A catheter drive travels on two parallel rails, and this part is its base. The datum is the middle of the plane on top of the two bearing blocks. The blocks stand at x = ±42 mm, each with four M3 threads at 20 by 20. A load cell stands on top at (0, 10) and a position sensor hangs below at (-21, -30). Above are also a motor bracket at (-54, 32), cover posts at (-19.5, -45.5) and (-19.5, 12), board posts at (17, -44) and (17, 14), and a cable bracket at (50, -35). Cell, sensor, motor bracket and cable bracket each have two M3 screws in line along y, 8, 16, 28 and 14 mm apart. Motors of 16 mm hang through the part at (0, -10) and, on one carriage, (0, -40). The frame begins at x = -62 and moving cables at x = 59.5. Carriages close up to 124 mm. The push is 15 N, 94 mm above the datum. 100 are needed a year.

The load is small: 15 N × 94 mm = 1.4 N m, or 70 N between the front and rear rows of block screws, 20 mm apart. What counts is one flat, true plate that places everything else. I mill it from 6061-T6 plate, 116 by 100 and 6 mm thick. It clears the frame by 3 mm and the cables by 2.5.

The eight block screws are sunk 3 mm, which leaves 3 mm under their heads and a flush top. Cell and sensor are fixed from the opposite face through 3.4 mm holes; everything else stands on M3 threads in the plate.

A notch 24 wide, open at the front edge, lets both motor positions through, so one part serves all four carriages. Two further openings take weight out. All cut-outs have 6 mm corners, for one ordinary end mill.

The model, in OpenSCAD:

```openscad
// Carriage. Here z = 0 lies 67 mm above the brief's datum, so the plate's underside is at z = -67.

$fn = 96;
eps = 0.01;

CLEAR_3 = 3.4;
SINK_3 = 6.1;

function grid(us, vs) = [for (u = us) for (v = vs) [u, v]];
function mid(span) = (span[0] + span[1]) / 2;

RAIL_X = 42;
SCALE_X = -21;
DRIVE_BOARD_HOLES = grid([-29, 29], [-29, 29]);
CARRIAGE_X = [-59, 57];
CARRIAGE_HALF = 50;
CARRIAGE_Z = [-67, -61];
CARRIAGE_BOARD = [46, -15];
LOOP_WALL_X = [46, 54];
LOOP_BRACKET_SCREWS = grid([mid(LOOP_WALL_X)], [-42, -28]);
BOARD_POSTS = [for (p = DRIVE_BOARD_HOLES) if (p[0] < 0) p + CARRIAGE_BOARD];
BLOCK_HOLES = grid([-10, 10], [-10, 10]);
BLOCK_SCREWS = [for (x = [-RAIL_X, RAIL_X]) for (p = BLOCK_HOLES) [x + p[0], p[1]]];
TRAVEL_X = 32;
BRACKET_X = [-58, -50];
BRACKET_SCREWS = grid([mid(BRACKET_X)], [TRAVEL_X - 14, TRAVEL_X + 14]);
CELL_SCREWS = grid([0], [6, 14]);
READER_SCREWS = grid([SCALE_X], [-38, -22]);
SHROUD_POSTS = grid([-19.5], [-45.5, 12]);

module block(xs, ys, zs, radius) {
    translate([xs[0], ys[0], zs[0]])
        linear_extrude(zs[1] - zs[0])
            offset(r = radius)
                translate([radius, radius])
                    square([xs[1] - xs[0] - 2 * radius, ys[1] - ys[0] - 2 * radius]);
}

// Holes that go depth down from the level z.
module drill(z, spots, d, depth) {
    for (p = spots)
        translate([p[0], p[1], z - depth])
            cylinder(d = d, h = depth + eps);
}

module counterbore(z, spots, clear, sink_d, sink, depth) {
    drill(z, spots, clear, depth);
    drill(z, spots, sink_d, sink);
}

module carriage() {
    z1 = CARRIAGE_Z[1];
    through = z1 - CARRIAGE_Z[0] + eps;
    cut_z = CARRIAGE_Z + [-eps, eps];

    difference() {
        block(CARRIAGE_X, [-CARRIAGE_HALF, CARRIAGE_HALF], CARRIAGE_Z, 3);
        block([-14, 10], [-CARRIAGE_HALF - 9, -1], cut_z, 6);
        block([-40, 50], [24, 42], cut_z, 6);
        block([24, 43], [-42, -20], cut_z, 6);
        counterbore(z1, BLOCK_SCREWS, CLEAR_3, SINK_3, 3, through);
        drill(z1, concat(CELL_SCREWS, READER_SCREWS), CLEAR_3, through);
        drill(z1, concat(BRACKET_SCREWS, SHROUD_POSTS, BOARD_POSTS, LOOP_BRACKET_SCREWS), 3, through);
    }
}

carriage();
```
